- Closes the lower half of a flywheel launcher for 12.7 mm foam darts, and covers the wheels.
- Datum: bore axis on the parting plane; x 0 at the wheels' axes, x rearward, z up.
- Wheels: 22 diameter at y ±16.25, at 12,000 rpm. Their hubs reach z -5, their shafts z -7.4.
- Upper half: carries the motors. Its bosses take 2.6 screws at (-16.3, ±13.6).
- Guide tube: 17.6 outside, its end at x -15.5, running forward.
- A bulkhead from x 14.1 to 15.4 has an 18.1 opening round the bore axis for the launcher's end. The muzzle's open rear end lies at about x -19.5, its side walls beyond y ±19.
- A ledge on each side, within x ±7 and from y ±23 outward, supports the lid at z -9.7.
- Dry use, 50,000 a year.

Height is tight: the shafts end at z -7.4 and the ledge is at z -9.7. The wheel rooms are 8 mm deep and the wall is 1.6 mm, so their underside lies at z -9.6 and the shafts clear the floor by 0.6 mm. Only the collar round the guide tube hangs lower, to z -10.4; it ends at x -13, ahead of the ledges.

Each room is 23.2 mm across at its floor, at least 0.6 mm clear of the wheel all round. Between them runs half of the dart's way, with a 14.6 mm bore. The rooms cut into it at the sides, and there the wheels reach the dart. At the front the bore widens to a half socket of 17.8 mm for the guide tube, so the closed cage also lines up the tube.

Two flat pads, 2 mm thick, take the screws. They reach x -19.7, just into the muzzle's open end, and clear its side walls by 2 mm. The motors and their loads stay on the upper half, so the lid needs no bearings and two screws are enough.

It is an ABS moulding. All its hollows open at the parting plane and draw in one direction.

The model, in build123d:

```python
"""Cage lid. Here x 0 lies 133 mm behind the wheels' axes, so that the brief's x 0 is x -133; y and z are the brief's. The lid is drawn upward and mirrored at the end."""

import math
from build123d import *

WALL = 2.0  # screw pads
CASE_WALL = 1.6  # round the wheels and the dart's way
DRAFT = 0.6
CLEARANCE_HOLE = 2.9
BOSS = 5.4
BULKHEAD = -117.6
GUIDE_REAR = -148.5
GUIDE_D = 17.6
WHEEL_X = -133
WHEEL_D = 22
WHEEL_GAP = 10.5
WHEEL_Y = (WHEEL_D + WHEEL_GAP) / 2
CAGE_FLOOR = -8
CAGE_FRONT = -152.5
CAGE_BORE = 14.6
CAGE_SCREWS = [(-149.3, -13.6), (-149.3, 13.6)]


def lean(height, draft=DRAFT):
    return abs(height) * math.tan(math.radians(draft))


def peg(at, d, z0, z1):
    """A short round without draft."""
    return Solid.make_cylinder(d / 2, abs(z1 - z0), Plane((at[0], at[1], min(z0, z1))))


def post(at, d, tip, root, draft=DRAFT):
    """A drafted boss, or the hole that a core pin leaves."""
    plane = Plane((at[0], at[1], tip), x_dir=(1, 0, 0), z_dir=(0, 0, root - tip))
    return Solid.make_cone(d / 2, d / 2 + lean(root - tip, draft), abs(root - tip), plane)


def prism(outline, tip, root, grow=0.0, draft=DRAFT):
    """A drafted extrusion of a polygon."""
    with BuildSketch() as profile:
        Polygon(*outline, align=None)
        offset(amount=grow + lean(root - tip, draft), kind=Kind.INTERSECTION)
    face = profile.face() if profile.face().normal_at().Z > 0 else -profile.face()
    solid = Solid.extrude_taper(face, (0, 0, abs(root - tip)), draft)
    return (solid if tip > root else solid.mirror(Plane.XY)).moved(Pos(0, 0, root))


def rectangle(x0, x1, y0, y1):
    return [(x0, y0), (x1, y0), (x1, y1), (x0, y1)]


def block(x0, x1, y0, y1, tip, root, grow=0.0, draft=DRAFT):
    return prism(rectangle(x0, x1, y0, y1), tip, root, grow, draft)


def turned(profile):
    """A solid of revolution about z, from (radius, z)."""
    return Solid.revolve(Face(Wire.make_polygon([(r, 0, z) for r, z in profile])), 360, Axis.Z)


def along_bore(profile, height=0):
    """A solid of revolution about a line along x, from (radius, x); its seam lies below the parting."""
    return turned(profile).moved(Pos(0, height, 0) * Rot(0, 90, 0))


WHEELS = [(WHEEL_X, -WHEEL_Y), (WHEEL_X, WHEEL_Y)]


def cage_rooms(depth, grow=0.0):
    socket, bore = GUIDE_D / 2 + 0.1 + grow, CAGE_BORE / 2 + grow
    way = along_bore([(0, CAGE_FRONT - 2), (socket, CAGE_FRONT - 2), (socket, GUIDE_REAR), (bore, GUIDE_REAR + 0.4), (bore, BULKHEAD + 2), (0, BULKHEAD + 2)])
    return [way] + [post(at, WHEEL_D + 1.2 + 2 * grow, depth + grow, 0) for at in WHEELS]


def cage_half(depth):
    """Half of the dart's way, and a drum for each wheel."""
    collar, tube = GUIDE_D / 2 + CASE_WALL, CAGE_BORE / 2 + CASE_WALL
    way = along_bore([(0, CAGE_FRONT - 1), (collar, CAGE_FRONT - 1), (collar, GUIDE_REAR + 1), (tube, GUIDE_REAR + 2.5), (tube, BULKHEAD + 1), (0, BULKHEAD + 1)])
    return [way & block(CAGE_FRONT + 0.15, BULKHEAD - 0.15, -12, 12, 12, 0)] + [post(at, WHEEL_D + 1.2 + 2 * CASE_WALL, depth + CASE_WALL, 0) for at in WHEELS]


with BuildPart() as lid:
    add(cage_half(-CAGE_FLOOR) + [peg(at, BOSS + 1.4, 0, WALL) for at in CAGE_SCREWS])
    add(cage_rooms(-CAGE_FLOOR) + [peg(at, CLEARANCE_HOLE, 0, WALL) for at in CAGE_SCREWS], mode=Mode.SUBTRACT)
    mirror(about=Plane.XY, mode=Mode.REPLACE)

result = lid.part
```
